- Holds the magnets of a drone motor's turning shell and closes their magnetic circuit. Datum: its upper end, against the cap's shoulder.
- Cap: a 35.48 mm aluminium spigot enters 2.5 mm from above, and must hold by itself.
- Fourteen magnets, 14 mm long, 21 degrees wide and 1.5 mm thick, are glued inside from 2.5 to 16.5 mm down. Their field at the stator is about 1.2 T, at 16.1 mm radius.
- Below the magnets, some room is wanted for balancing putty.
- A fixed plate lies 19.6 mm down. Outside, 42 mm is free.
- 0.62 N m; up to 20,000 rpm.
- Yearly need: 4,000.

The magnetic return path decides the wall. Half a pole is 2.95 mm wide, so 1.2 T x 2.95 x 14 mm of flux must pass through the wall. With 1.8 x 18 mm of steel that is about 1.5 T, below saturation; a 1.5 mm wall would reach 1.8 T. Aluminium would not carry the flux at all, so the ring is free-cutting steel, 39 mm outside and 35.4 mm inside.

It is turned and bored from tube in one holding, which keeps the wall even and the balance good. The bore is 0.08 mm smaller than the spigot, for a press fit. A cone 0.5 mm long at 20 degrees guides the spigot in and leaves 2 mm of grip.

At 18 mm the ring runs 1.5 mm past the magnets, a lip for the putty, and stays 1.6 mm above the fixed plate. The lower edges have 0.3 mm chamfers. Paint keeps rust off the outside.

CAD program (OpenSCAD, mm):

```openscad
// Rotor ring, upright. z = 0 is the underside of the motor; the ring's upper end, the datum, lies at z = 27.5.

$fn = 192;

bell_d = 39;
ring_z = 9.5;
ring_h = 18;
ring_wall = 1.8;  // it carries half a pole's flux below the steel's knee
ring_bore = bell_d - 2 * ring_wall;
lead_in = 0.3;
ring_lead = 0.5;  // the cone that guides the cap's spigot into the ring
ring_lead_angle = 20;

module ring() {
    r_out = bell_d / 2;
    r_in = ring_bore / 2;
    translate([0, 0, ring_z])
        rotate_extrude()
            polygon([
                [r_in + lead_in, 0],
                [r_out - lead_in, 0],
                [r_out, lead_in],
                [r_out, ring_h],
                [r_in + ring_lead * tan(ring_lead_angle), ring_h],
                [r_in, ring_h - ring_lead],
                [r_in, lead_in]
            ]);
}

ring();
```
